To change a survey drone's battery in the field, the crew takes off this cover of the pod's nose without tools; it also carries a 184 mm, 14 g whip antenna. Measured from the centre line, aft from the wing root's datum and up from the chord plane, the pod's nose is at -51 and the next hatch begins at 68.3, where the pod is 123 mm wide and its crown 45 mm high; the pod offers a 10.6 x 3 mm slot at (0, -36, 0) with an 8 x 3 mm magnet 9 mm above it, and two 4.6 mm eyes at (±48, 60, 28), all pointing aft and 7° down, with 9 mm of free travel ahead of them, and 10 mm wide posts for the wing screws at (±52 and outward, 65, 31). The edge of the pod's shell, on which the cover closes, lies 7 mm below the chord plane at the nose and follows the wing root's section 1.5 mm outside it from there aft; from 14 aft a 3 mm high lip stands inside that edge, 1.5 mm under the pod's outer surface. The antenna's 6.35 mm threaded socket, 7.9 mm across flats, stands at (0, 67), the next hatch's front edge must be held down, a landing throws everything forward at 10 g, and 60 are needed a year.

The hatch has to go home by feel, so it slides: a tapered tongue at the nose and two pointed 4 mm pegs at the rear find their seats as it's pushed 9 mm aft and slightly down. The notches round the wing-screw posts are open aft, otherwise it couldn't slide off them.

A landing pushes it the way it comes off. With the antenna I expect about 50 g, so 10 g gives 5 N. The magnet pair should hold about 11 N, which is to be tested.

Printed PA12 makes the 1.2 mm shell and all these fittings in one piece. Between the two clip screws the roof is thickened to 2.7 mm. Bosses there take M2 inserts for clips that reach over the next hatch's edge.

The antenna stands on a solid block with a hexagonal recess, so its socket can't turn while the nut is tightened. The block runs on under the next hatch, with a ramp to lead it in.

The model, in FreeCAD:

```python
"""Nose hatch."""

import math

import FreeCAD as App
import Part
from FreeCAD import Vector

LEFT, RIGHT = 1, -1
SIDES = (LEFT, RIGHT)
FAR = 1000
ROOT_X = 63.5
NOSE_ROOT = -2  # leading edge
REAR_ROOT = 355  # rear edge of the fixed wing
SECTION_AT = (0, 0.6, 1.5, 3, 6, 12, 20, 31, 42, 55, 70, 85, 100)  # per cent of the fixed chord
SECTION = (0, 1.15, 1.85, 2.7, 4, 5.7, 7, 7.75, 7.7, 6.9, 5.3, 3.4, 1.5)
POD_ROWS = [
    (-51, 2, 1, 4, 2, 2, 2.5), (-50, 6.5, -2, 7, 2, 2, 2.5), (-45, 14, -7, 13, 2.1, 2, 2.5), (-33, 23, -14, 20, 2.3, 2, 3),
    (-16, 34, -23, 28, 2.7, 2, 3), (0, 44, -29, 33, 3, 2, 4), (20, 53.5, -36, 38, 3.5, 2.2, 5), (42, 59.5, -41, 42, 4, 2.7, 6),
    (68, 61.5, -43.5, 45, 4.5, 3.3, 7), (120, 61.5, -43.5, 47, 4.4, 3.6, 8), (190, 61, -43.5, 46, 4.2, 3.6, 8), (240, 59, -41, 43.5, 4.2, 3.6, 9),
    (280, 55.5, -35, 41, 3.8, 3.5, 10), (315, 48, -26, 40, 3.8, 3.4, 12), (345, 37, -15, 39.5, 4, 3.5, 15), (372, 22, -3, 39, 4.2, 3.8, 17)]
WALL = 1.2
BLEND_Y, BLEND_Z, BLEND_H, BLEND_ROWS = 8, 0.6, 10, [(55, 9.3), (47, 12), (41, 16), (34, 20.5)]  # fairings that lead the wing roots' noses into the pod: x, and reach ahead of BLEND_Y
HATCH_SEAM_Y = 68
PRINT_PLAY = 0.5
SEAM = 0.6
CHIN_Z, SILL = -7, 1.5  # the hatches part from the shell under the nose's tip and just over the wing
LIP_PLAY = 0.3
LUG_Y = 65
LUG_Z = 31
TOWER_X, TOWER_W = 52, 10  # takes the root screw
CLIP_X = 38
CLIP_Y = 61
CLIP_BOSS = 6.5
SLIDE_ANGLE = 7
TONGUE_W = 10
TONGUE_T = 2.4
TONGUE_L = 7
TONGUE_Z = 0
KEEPER_Y = -36
KEEPER_MAGNET = 9
PEG_X, PEG_Y, PEG_Z, PEG_D, PEG_L, PEG_POST = 48, 60, 28, 4, 7, (2.4, 7)
MAGNET_D = 8
MAGNET_H = 3
ANTENNA_Y = 67
ANTENNA_Z = 45.3
ANTENNA_PAD_T = 4.5
SMA_D = 6.35
SMA_FLATS = 7.9
BEAM_HALF, BEAM_Y, BLOCK_W, BLOCK_END_Y, BLOCK_KEY, BLOCK_RAMP = 33, 50, 18, 75, 1.5, 12  # under the antenna
INSERT_L = {2: 4, 3: 4, 4: 6}


def spline(points, ends, steps):
    """A cubic edge through points at the parameters in steps, with the given derivatives at its ends."""
    knots = [steps[0]] * 3 + list(steps) + [steps[-1]] * 3
    rows = [(points[0] + ends[0] * ((steps[1] - steps[0]) / 3), 0)]
    for i in range(1, len(points) - 1):
        a, b, x, d, e = knots[i + 1:i + 6]
        low = (d - x) ** 2 / ((d - a) * (d - b))
        high = (x - b) ** 2 / ((e - b) * (d - b))
        r, q = rows[-1]
        pivot = 1 - low - high - low * q
        rows.append(((points[i] - r * low) * (1 / pivot), high / pivot))
    poles = [points[-1], points[-1] - ends[1] * ((steps[-1] - steps[-2]) / 3)]
    for r, q in reversed(rows):
        poles.append(r - poles[-1] * q)
    poles.append(points[0])
    poles.reverse()
    curve = Part.BSplineCurve()
    curve.buildFromPolesMultsKnots(poles, [4] + [1] * (len(points) - 2) + [4], list(steps), False, 3)
    return curve.toShape()


def profile(x, out, lift=0.0):
    """The upper line of the wing's root section, drawn at x, from nose to rear edge, moved outward by out and raised by lift."""
    chord = REAR_ROOT - NOSE_ROOT
    slope = (SECTION[-1] - SECTION[-2]) / (SECTION_AT[-1] - SECTION_AT[-2])
    unit, steps = chord / 100, [math.sqrt(a / 100) for a in SECTION_AT]
    points = [Vector(x, NOSE_ROOT + a * unit, h * unit + lift) for a, h in zip(SECTION_AT, SECTION)]
    ends = [Vector(0, 0, SECTION[1] * unit / steps[1]), Vector(0, 1, slope) * (2 * chord * steps[-1])]
    line = spline(points, ends, steps)
    ways = [line.tangentAt(s) for s in steps]
    points = [p + Vector(0, -w.z, w.y) * out for p, w in zip(points, ways)]
    return spline(points, ends, steps)


def lofted(wires, ruled=False):
    solid = Part.makeLoft(wires, True, ruled, False, 8)
    if solid.Volume < 0:
        solid.reverse()
    return solid


def slab(x=(-FAR, FAR), y=(-FAR, FAR), z=(-FAR, FAR)):
    (x0, x1), (y0, y1), (z0, z1) = sorted(x), sorted(y), sorted(z)
    return Part.makeBox(x1 - x0, y1 - y0, z1 - z0, Vector(x0, y0, z0))


def pod_section(y, half, belly, crown, above, below, mid):
    """An outline of the pod across y: a superellipse over the widest line, and another under it."""
    edges = []
    for high, power in ((crown - mid, above), (belly - mid, below)):
        fine = []
        for k in range(401):
            t = k * math.pi / 400
            wide = half * math.copysign(abs(math.cos(t)) ** (2 / power), math.cos(t)) * (k != 200)
            fine.append(Vector(wide, y, mid + high * abs(math.sin(t)) ** (2 / power) * (0 < k < 400)))
        run = [0]
        for p, q in zip(fine, fine[1:]):
            run.append(run[-1] + (q - p).Length)
        points, i = [fine[0]], 0
        for k in range(1, 16):
            s = run[-1] * k / 16
            while run[i + 1] <= s:
                i += 1
            points.append(fine[i] + (fine[i + 1] - fine[i]) * ((s - run[i]) / (run[i + 1] - run[i])))
        points.append(fine[-1])
        ways = [Vector(0, 0, math.copysign(run[-1] / 16, way * high)) for way in (1, -1)]
        edges.append(spline(points, ways, [float(k) for k in range(17)]))
    return Part.Wire(edges)


def pod_rows(wall=0.0, count=40):
    """Rows at steps that grow toward the tail, on curves through POD_ROWS that never overshoot, moved inward by wall."""
    pairs = list(zip(POD_ROWS, POD_ROWS[1:]))
    steps = [math.hypot(b[0] - a[0], b[1] - a[1]) for a, b in pairs]
    rates = [[(v - u) / h for u, v in zip(a, b)] for (a, b), h in zip(pairs, steps)]
    slopes = [rates[0], *([2 * p * q / (p + q) if p * q > 0 else 0 for p, q in zip(a, b)] for a, b in zip(rates, rates[1:])), rates[-1]]
    rows = []
    for i in range(count):
        share = i / (count - 1)
        s, k = sum(steps) * share * (1 + share) / 2, 0
        while k < len(steps) - 1 and s > steps[k]:
            s, k = s - steps[k], k + 1
        t, h = s / steps[k], steps[k]
        rows.append([(1 + 2 * t) * (1 - t) ** 2 * a + t * (1 - t) ** 2 * h * p + t * t * (3 - 2 * t) * b + t * t * (t - 1) * h * q for a, b, p, q in zip(*pairs[k], slopes[k], slopes[k + 1])])
    moved = []
    for i, row in enumerate(rows):
        before, after = rows[max(i - 1, 0)], rows[min(i + 1, count - 1)]
        leans = [math.atan2(way * (after[j] - before[j]), after[0] - before[0]) for j, way in ((1, 1), (2, -1), (3, 1))]
        back = max(math.sin(max(leans)), 0)
        side, under, over = (wall * (1 - back * math.sin(a)) / math.cos(a) for a in leans)
        moved.append((row[0] + wall * back, row[1] - side, row[2] + under, row[3] - over, *row[4:]))
    return moved


def pod_body(wall=0.0):
    return lofted([pod_section(*row) for row in pod_rows(wall)])


def pod_row(y):
    rows = pod_rows(0.0, 200)
    k = next(i for i, row in enumerate(rows) if row[0] > y)
    share = (y - rows[k - 1][0]) / (rows[k][0] - rows[k - 1][0])
    return [a + (b - a) * share for a, b in zip(rows[k - 1], rows[k])]


def pod_z(x, y):
    """Height of the pod's crown over a place in plan."""
    _, wide, _, crown, power, _, mid = pod_row(y)
    return mid + (crown - mid) * (1 - (abs(x) / wide) ** power) ** (1 / power)


def over_sill(lift=0.0):
    """All that lies above the parting between shell and hatches, raised by lift."""
    line = profile(-100, SILL, lift)
    front, back = line.valueAt(line.FirstParameter), line.valueAt(line.LastParameter)
    corners = [Vector(-100, back.y, 100), Vector(-100, -100, 100), Vector(-100, -100, CHIN_Z + lift), Vector(-100, front.y + CHIN_Z / 2, CHIN_Z + lift)]
    rest = Part.makePolygon([back, *corners, front])
    return Part.Face(Part.Wire([line, *rest.Edges])).extrude(Vector(200, 0, 0))


def stub_blends():
    wires = []
    for x, reach in BLEND_ROWS:
        ellipse = Part.Ellipse(Vector(x, BLEND_Y + reach, BLEND_Z), Vector(x, BLEND_Y, BLEND_Z + BLEND_H / 2), Vector(x, BLEND_Y, BLEND_Z))
        wires.append(Part.Wire([ellipse.toShape()]))
    blend = lofted(wires)
    return [blend, blend.mirror(Vector(0, 0, 0), Vector(1, 0, 0))]


def clip_place(side):
    """The hatch screw's seat, square to the nose hatch: its origin and its normal."""
    def top(dx, dy):
        return Vector(CLIP_X + dx, CLIP_Y + dy, pod_z(CLIP_X + dx, CLIP_Y + dy))

    along, aft = top(1, 0) - top(-1, 0), top(0, 1) - top(0, -1)
    normal = along.cross(aft).normalize()
    origin = top(0, 0) + normal * 0.2
    return Vector(side * origin.x, origin.y, origin.z), Vector(side * normal.x, normal.y, normal.z)


def slide_place(x, y, z):
    """A place on the nose hatch's seat; its y is the way that the hatch goes home."""
    return App.Placement(Vector(x, y, z), App.Rotation(Vector(1, 0, 0), -SLIDE_ANGLE))


KEEPER_PLACE = slide_place(0, KEEPER_Y, TONGUE_Z)
PEG_PLACES = [slide_place(side * PEG_X, PEG_Y, PEG_Z) for side in SIDES]


def insert_hole(size, origin, normal):
    """Seat of a heat-set insert, with room for the screw's tip."""
    return Part.makeCylinder((size + 1) / 2, INSERT_L[size] + 1.5, origin, normal * -1)


def tower(side, play=0.0):
    """The post that takes a root screw; with play, the room that it needs under a hatch."""
    x, r = side * (TOWER_X - play), TOWER_W / 2 + play
    aft, fore = Vector(x, LUG_Y + r, LUG_Z), Vector(x, LUG_Y - r, LUG_Z)
    arc = Part.Arc(aft, Vector(x, LUG_Y, LUG_Z + r), fore).toShape()
    foot = Part.makePolygon([fore, fore - Vector(0, 0, 12), aft - Vector(0, 0, 12), aft])
    return Part.Face(Part.Wire([arc, *foot.Edges])).extrude(Vector(side * (ROOT_X - TOWER_X + 2 * play), 0, 0))


def tongue():
    """Fills the nose hatch's tip, holds its magnet, and tapers aft into the pod's slot."""
    forward, magnet = Vector(0, -1, 0), Vector(0, 0, KEEPER_MAGNET)
    block = Part.makeCylinder(MAGNET_D / 2 + 1.5, 20, magnet, forward)
    block = block.fuse(Part.makeBox(TONGUE_W, 20, KEEPER_MAGNET, Vector(-TONGUE_W / 2, -20, -TONGUE_T / 2)))
    block = block.cut(Part.makeCylinder((MAGNET_D + PRINT_PLAY) / 2, MAGNET_H, magnet, forward))
    block = block.fuse(Part.makeBox(TONGUE_W, TONGUE_L / 2, TONGUE_T, Vector(-TONGUE_W / 2, 0, -TONGUE_T / 2)))
    wires = []
    for y, wide, high, drop in ((TONGUE_L / 2, TONGUE_W, TONGUE_T, 0), (TONGUE_L, TONGUE_W / 2, 1, 0.2)):
        corners = ((-1, -1), (1, -1), (1, 1), (-1, 1), (-1, -1))
        wires.append(Part.makePolygon([Vector(i * wide / 2, y, k * high / 2 - drop) for i, k in corners]))
    return block.fuse(lofted(wires, ruled=True)).removeSplitter()


def peg():
    """A pointed peg under a post from the nose hatch's roof."""
    thick, long = PEG_POST
    outline = [(0, -long), (PEG_D / 2, -long), (PEG_D / 2, PEG_L / 2), (PEG_D / 5, PEG_L), (0, PEG_L), (0, -long)]
    pin = Part.Face(Part.makePolygon([Vector(x, y, 0) for x, y in outline])).revolve(Vector(0, 0, 0), Vector(0, 1, 0), 360)
    return pin.fuse(Part.makeBox(thick, long, 20, Vector(-thick / 2, -long, 0))).removeSplitter()


hatch_end = HATCH_SEAM_Y - SEAM / 2
core = pod_body(WALL / 2)

# skin, with the fairings
hatch = pod_body().common(slab(y=(-FAR, hatch_end)))
for blend in stub_blends():
    hatch = hatch.fuse(blend)
hatch = hatch.cut(pod_body(WALL)).common(over_sill(0.1))
for side in SIDES:  # the notches are open aft, so that the hatch slides off the posts
    hatch = hatch.cut(tower(side, 0.4))
    hatch = hatch.cut(slab((side * (TOWER_X - 0.4), side * FAR), (LUG_Y, FAR), (0, LUG_Z + TOWER_W / 2 + 0.4)))

fittings = [tongue().transformed(KEEPER_PLACE.toMatrix())]
fittings += [peg().transformed(place.toMatrix()) for place in PEG_PLACES]
for fitting in fittings:
    hatch = hatch.fuse(fitting.common(core))

for side in SIDES:  # the clips stay on the nose hatch, and slide over the main hatch's edge
    origin, normal = clip_place(side)
    hatch = hatch.fuse(Part.makeCylinder(3, CLIP_BOSS, origin, normal * -1))
    hatch = hatch.cut(insert_hole(2, origin, normal))

# beam between the clips
beam = slab((-BEAM_HALF, BEAM_HALF), (BEAM_Y, hatch_end), (25, FAR)).common(core)
hatch = hatch.fuse(beam.cut(pod_body(2 * WALL + LIP_PLAY)))

# block under the antenna
block = slab((-BLOCK_W / 2, BLOCK_W / 2), (BEAM_Y + 2, BLOCK_END_Y), (ANTENNA_Z - ANTENNA_PAD_T - BLOCK_KEY, FAR))
hatch = hatch.fuse(block.common(pod_body(WALL + LIP_PLAY)))

# its ramp leads under the main hatch
ramp_place = App.Placement(
    Vector(0, HATCH_SEAM_Y + SEAM / 2, pod_z(0, HATCH_SEAM_Y) - WALL - LIP_PLAY),
    App.Rotation(Vector(1, 0, 0), -BLOCK_RAMP))
ramp = Part.makeBox(BLOCK_W + 2, 10, 4, Vector(-(BLOCK_W + 2) / 2, 0, 0))
hatch = hatch.cut(ramp.transformed(ramp_place.toMatrix()))

pad_base = Vector(0, ANTENNA_Y, ANTENNA_Z - ANTENNA_PAD_T)
hatch = hatch.fuse(Part.makeCylinder(SMA_D / 2 + 1.8, ANTENNA_PAD_T, pad_base))
hatch = hatch.cut(Part.makeCylinder((SMA_D + PRINT_PLAY) / 2, 20, Vector(0, ANTENNA_Y, ANTENNA_Z - 10)))

# key for the socket's hexagon
key_r = (SMA_FLATS + PRINT_PLAY) / 2 / math.cos(math.pi / 6)
corners = [pad_base + Vector(key_r * math.cos(k * math.pi / 3), key_r * math.sin(k * math.pi / 3), 0) for k in range(6)]
key = Part.Face(Part.makePolygon([*corners, corners[0]])).extrude(Vector(0, 0, -BLOCK_KEY))
hatch = hatch.cut(key)

result = hatch.removeSplitter()
Part.show(result)
```
